This is the skin of a blimp's tail fin; 36 a year. The frame is 12 mm tube, lying flat. Datum: the flap's hinge axis is y, and x runs aft, in mm.

Tube centrelines: (165, 0), (-230, 0), (-850, -152), (-614, 746), (-26, 1085), (-26, 14), with bends of 30 radius.

Stay clear of:
- a root fixing at (-748, -127), 40 long, on a foot 64 across and 3 thick that lies on the hull with its middle at x -755
- line lugs at (-575, 768) and (-100, 1043), 22 long
- hinges at y 99 and 940, 18 long
- a servo block, x -38 to 44, up to y 38
- the flap's 12 mm tube on x 0, with collars up to y 119

The hull's inner face passes through (-831, -163), (-463, -81), (-143, -28) and (-49, -18); the skin and its guard strip add 1.4 mm toward the fin. Close that gap without rubbing. Air presses with 15 Pa from either side, outdoors.

At 15 Pa the 0.66 m² fin carries only 10 N, so light cloth is enough: 0.3 mm ripstop. It is laser-cut in one piece, and the laser seals the edges against fraying.

The cloth folds round the leading tube, so no seam faces the wind. On one side it ends in hems that wrap the root, tip and rear tubes, each with a 20 mm lap. The other side is then glued down on those laps.

That second side runs past the frame. At the root its edge lies 6 mm from the hull's inner face, and 4.6 mm at the closest, near the servo block. Skin and strip take 1.4 mm of that, so about 3 mm is left there, which closes most of the gap without rubbing. The front of the root fixing's foot reaches under the edge, and there 6 - 1.4 - 3 = 1.6 mm is left. At the back it covers most of the slot behind the rear tube, and stops 1.5 mm short of the flap's tube.

Cut-outs leave at least 1.5 mm round the hinges, lugs, root fixing and servo block. The hems stop 4 mm short of the lugs, so those can be fitted after covering.

The part in CadQuery (millimetres):

```python
"""Fin cover."""

import math
import cadquery as cq

HULL_ARCS = [(390, 54), (1090, 34), (3700, 18), (8900, 0), (18700, -12), (6500, -24), (1350, -49)]  # radius, slope at its end
CHORD_SAG = 0.15  # the arcs of the meridian are laid out in chords that stay this near them
FIN_ORIGIN, FIN_RAKE = (9336, 500), 32
TUBE_D = 12
SPAN, TIP_RISE, TIP_FRONT_X = 1100, 30, -614
ROOT_END, ROOT_KINK, ROOT_FRONT = 165, -230, (-850, -152)
POST_X, POST_FOOT = -26, 14
CLOTH, SKIN_GAP, SKIN_LIFT, HEM_LAP, HEM_GAP, GLUE_LINE = 0.3, 1.5, 6, 20, 4, 0.1
BRACE_AT = (45, 85)
BRACE_LUG_L = 22
TOP_HINGE_Y, HINGE_W, HINGE_WALL, HINGE_PLAY, FLAP_COLLAR_L = 940, 18, 3, 0.3, 10
FLAP_SERVO_Y = 38
BLOCK_FROM = -38
HUB_TOP = 90
SHOE_L = 40
FRONT_SHOE_AT = 105


def polar(r, degrees):
    return cq.Vector(r * math.cos(math.radians(degrees)), r * math.sin(math.radians(degrees)))


def meridian():
    """Points of the gas face from nose to tail, each with its outward normal."""
    nodes, slope = [(cq.Vector(0, 0), cq.Vector(-1, 0))], 90
    for radius, end in HULL_ARCS:
        centre = nodes[-1][0] - nodes[-1][1] * radius
        count = math.ceil(math.radians(slope - end) / math.sqrt(8 * CHORD_SAG / radius))
        normals = [polar(1, 90 + slope + (end - slope) * (k + 1) / count) for k in range(count)]
        nodes, slope = nodes + [(centre + n * radius, n) for n in normals], end
    return nodes


def section(x, lift=0):
    """The point (x, radius) that lies lift outside the gas face at station x."""
    nodes = meridian()
    k = min(sum(p.x <= x for p, _ in nodes), len(nodes) - 1)
    (a, m), (b, n) = nodes[k - 1], nodes[k]
    t = (x - a.x) / (b.x - a.x)
    return (a + m * lift) * (1 - t) + (b + n * lift) * t


FIN = cq.Plane(
    origin=(FIN_ORIGIN[0], 0, FIN_ORIGIN[1]),
    xDir=(math.cos(math.radians(FIN_RAKE)), 0, -math.sin(math.radians(FIN_RAKE))),
    normal=(0, -1, 0),
)


def tip(x, above=0):
    return cq.Vector(x, SPAN + above + x * math.tan(math.radians(TIP_RISE)))


def in_fin(point):
    return FIN.toLocalCoords(cq.Vector(point.x, 0, point.y))


def straight(line, k, after, before):
    """A frame's straight number k, from so far after its first corner to so far before the next."""
    way = (line[k + 1] - line[k]).normalized()
    return line[k] + way * after, line[k + 1] - way * before


FIN_LINE = [cq.Vector(ROOT_END, 0), cq.Vector(ROOT_KINK, 0), cq.Vector(*ROOT_FRONT), tip(TIP_FRONT_X), tip(POST_X), cq.Vector(POST_X, POST_FOOT)]
ROOT_WAY = (FIN_LINE[1] - FIN_LINE[2]).normalized()
FRONT_SEAT = cq.Plane(origin=FIN_LINE[2] + ROOT_WAY * FRONT_SHOE_AT, xDir=ROOT_WAY, normal=(0, 0, 1))
BRACE_SEATS = [cq.Plane(origin=at, xDir=polar(1, TIP_RISE), normal=(0, 0, 1)) for at in straight(FIN_LINE, 3, *BRACE_AT)]
HINGE_Y = (HUB_TOP + HINGE_PLAY + HINGE_W / 2, TOP_HINGE_Y)  # the lower hinge lies between hub and collar, and takes the flap's end load
FLAP_COLLAR_Y = HINGE_Y[0] + HINGE_W / 2 + HINGE_PLAY
CLOTH_FROM = FLAP_COLLAR_Y + FLAP_COLLAR_L + SKIN_GAP
FIN_FOLDS = [FIN_LINE[2:4]]
FIN_HEMS = [straight(FIN_LINE, 0, ROOT_END - BLOCK_FROM + HEM_GAP, 10), straight(FIN_LINE, 1, 10, FRONT_SHOE_AT + SHOE_L / 2 + 2 * HEM_GAP),
            straight(FIN_LINE, 3, *[at + BRACE_LUG_L / 2 + HEM_GAP for at in BRACE_AT]),
            (cq.Vector(POST_X, TOP_HINGE_Y - HINGE_W / 2 - HEM_GAP), cq.Vector(POST_X, CLOTH_FROM))]
FOLD_R = (TUBE_D + CLOTH + GLUE_LINE) / 2


def fin_panel():
    """The outer side of the fin's cover, cut away round the shoe, the servo block, the hinges and the brace lugs."""
    edge, block, servo = -TUBE_D / 2 - SKIN_GAP, BLOCK_FROM - SKIN_GAP, POST_X + TUBE_D / 2
    root = [in_fin(section(x, SKIN_LIFT)) for x in (8545, 8900, 9200, 9285)]
    corners = [cq.Vector(block, root[3].y), cq.Vector(block, FLAP_SERVO_Y + SKIN_GAP), cq.Vector(servo, FLAP_SERVO_Y + SKIN_GAP),
               cq.Vector(servo, CLOTH_FROM), cq.Vector(edge, CLOTH_FROM), tip(edge, 7), *straight(FIN_LINE, 2, -8, -8)[::-1]]
    outline = cq.Workplane("XY").moveTo(root[0].x, root[0].y).threePointArc(root[1], root[2])
    for corner in corners:
        outline = outline.lineTo(corner.x, corner.y)
    panel = outline.close().extrude(CLOTH)

    hinges = (
        cq.Workplane("XY")
        .pushPoints([(POST_X / 2, y) for y in HINGE_Y])
        .rect(-POST_X + TUBE_D + 2 * (HINGE_WALL + SKIN_GAP), HINGE_W + 2 * SKIN_GAP)
        .extrude(TUBE_D, both=True)
    )
    shoe = (
        cq.Workplane(FRONT_SEAT)
        .center(0, TUBE_D - 60 / 2)
        .rect(SHOE_L + 4 * SKIN_GAP, 60)
        .extrude(TUBE_D, both=True)
    )
    panel = panel.cut(hinges).cut(shoe)
    for seat in BRACE_SEATS:
        lug = cq.Workplane(seat).rect(BRACE_LUG_L + 2 * SKIN_GAP, TUBE_D + 2 * SKIN_GAP).extrude(TUBE_D, both=True)
        panel = panel.cut(lug)
    return panel


def inner_panel(panel, corners):
    """The side of a cover that carries the hems ends over the middle of the tubes."""
    within = cq.Workplane("XY").polyline([(p.x, p.y) for p in corners]).close().extrude(TUBE_D, both=True)
    return panel.intersect(within)


def fin_cloth():
    panel = fin_panel()
    return panel, inner_panel(panel, [cq.Vector(POST_X, 0), *FIN_LINE[1:5]]), FIN_FOLDS, FIN_HEMS


def hemmed_cover(outer, inner, folds, hems):
    """One piece of cloth. Its hems wrap the frame's other tubes; then it is folded round the leading tube, and glued down on their laps."""
    cover = inner.translate((0, 0, -TUBE_D / 2 - CLOTH))
    for edges, radius, lap in ((hems, TUBE_D / 2, HEM_LAP), (folds, FOLD_R, 0)):
        for start, end in edges:
            way = end - start
            plane = cq.Plane(origin=start + cq.Vector(0, 0, radius - TUBE_D / 2), xDir=(-way.y, way.x, 0), normal=way)
            wrap = (
                cq.Workplane(plane)
                .moveTo(0, -radius - CLOTH)
                .threePointArc((radius + CLOTH, 0), (0, radius + CLOTH))
                .lineTo(0, radius)
                .threePointArc((radius, 0), (0, -radius))
                .close()
                .extrude(way.Length)
            )
            if lap:
                wrap = wrap.union(
                    cq.Workplane(plane).center(-lap / 2, radius + CLOTH / 2).rect(lap, CLOTH).extrude(way.Length)
                )
            cover = cover.union(wrap)
    return cover.union(outer.translate((0, 0, 2 * FOLD_R - TUBE_D / 2)))


result = hemmed_cover(*fin_cloth())
```
